- Covers the outer end of a knee brace's pivot, where bedding and hands brush past.
- Datum: pivot axis and the flat outer face of the hinge cheek.
- An 8 mm post stands 5.2 mm out of that face. A bolt with a flat head, 14.5 mm across and 2 mm high, screws into it and must seat on the post's end, so that the hinge is never pinched.
- Index notches in the cheek begin 32 mm from the axis and must stay in view.
- Height over the cheek: 10 mm at most.
- No working load, only knocks; sweat and room temperature.
- 40 a year.

The cap has to be held by the bolt without carrying its clamping force. The post holds four printed pieces, this cap among them: if each comes out 0.1 mm high, the head would land 0.4 mm too soon on a floor level with the post's end, at 5.2 mm, and pinch the hinge. The inner floor is therefore 4.8 mm high; the bolt's head seats on the post and merely covers the floor, 0.4 mm clear of it. The head lies in a 15.3 mm counterbore, 0.8 mm below the 8 mm crown.

A radius of 30 mm leaves the notches free. The side slopes from a 1 mm rim to a crown of 22 mm radius, so cloth slides over it.

There is no load to justify a solid piece. It is printed in PETG, crown up, with a hollow round a central boss of 9 mm radius and a 1.6 mm crown. The hollow needs support, which pulls out from below. The bore is drilled to 8.2 mm. Twenty-four flutes, 1.2 mm deep, follow the hinge's 15° pitch and leave about 1 mm of wall.

The model, in FreeCAD:

```python
"""Hinge cap."""

import math

import FreeCAD as App
import Part
from FreeCAD import Vector

FIT = 0.2
EDGE = 0.6  # chamfer on handled edges
LEAD = 0.4  # lead-in of bores and pockets
CHEEK_T = 7
SLOT = 7.8
PITCH = 15
CAP_R, CAP_CROWN_R, CAP_H = 30, 22, 8
CAP_WALL, CAP_RIM, CAP_BOSS_R = 1.6, 2.6, 9
FLUTE_W, FLUTE_DEPTH, FLUTE_L = 1.8, 1.2, 7.5
DISC_T = 5
POST_D = 8
POST_L = 30
POST_HEAD_T = 2
BOLT_HEAD_D = 14.5
HEAD_GAP = 0.4  # under the bolt's head, for four printed pieces that each come out 0.1 high
FORK = SLOT / 2 + CHEEK_T  # outer faces of the cheeks
POST_Z = -FORK - DISC_T + POST_HEAD_T  # under the post's head
POST_HOLE = POST_D + FIT

floor = POST_Z + POST_L - FORK - HEAD_GAP  # below the post's end, so that the bolt seats on the post and does not pinch the fork
slope = math.degrees(math.atan2(CAP_H - 1, CAP_R - CAP_CROWN_R))

# rounding of the crown's edge
crown_r = 2 * EDGE
angle = math.radians(slope)
setback = crown_r * math.tan(angle / 2)
center = Vector(CAP_CROWN_R - setback, 0, CAP_H - crown_r)
arc_low, arc_mid, arc_top = [
    center + Vector(crown_r * math.sin(a), 0, crown_r * math.cos(a)) for a in (angle, angle / 2, 0)
]

bore_r = POST_HOLE / 2
head_r = BOLT_HEAD_D / 2 + 2 * FIT
outline = Part.makePolygon([
    arc_top,
    Vector(head_r, 0, CAP_H),  # the bolt's head lies sunk
    Vector(head_r, 0, floor),
    Vector(bore_r + LEAD, 0, floor),  # through hole with a lead-in at each end
    Vector(bore_r, 0, floor - LEAD),
    Vector(bore_r, 0, LEAD),
    Vector(bore_r + LEAD, 0, 0),
    Vector(CAP_BOSS_R, 0, 0),  # hollow
    Vector(CAP_BOSS_R, 0, CAP_H - CAP_WALL),
    Vector(CAP_CROWN_R - CAP_WALL, 0, CAP_H - CAP_WALL),
    Vector(CAP_R - CAP_RIM, 0, 0),
    Vector(CAP_R, 0, 0),
    Vector(CAP_R, 0, 1),
    arc_low,
])
section = Part.Face(Part.Wire(outline.Edges + [Part.Arc(arc_low, arc_mid, arc_top).toShape()]))
cap = section.revolve(Vector(0, 0, 0), Vector(0, 0, 1), 360)

# flutes all the way round, at the pitch of the notches
flute = Part.makeBox(FLUTE_L, FLUTE_W, 2 * FLUTE_DEPTH, Vector(-1 - FLUTE_L, -FLUTE_W / 2, -FLUTE_DEPTH))
flute.rotate(Vector(0, 0, 0), Vector(0, 1, 0), slope)
flute.translate(Vector(CAP_R, 0, 1))
count = round(360 / PITCH)
cap = cap.cut([flute.rotated(Vector(0, 0, 0), Vector(0, 0, 1), i * 360 / count) for i in range(count)])

result = cap
Part.show(result)
```
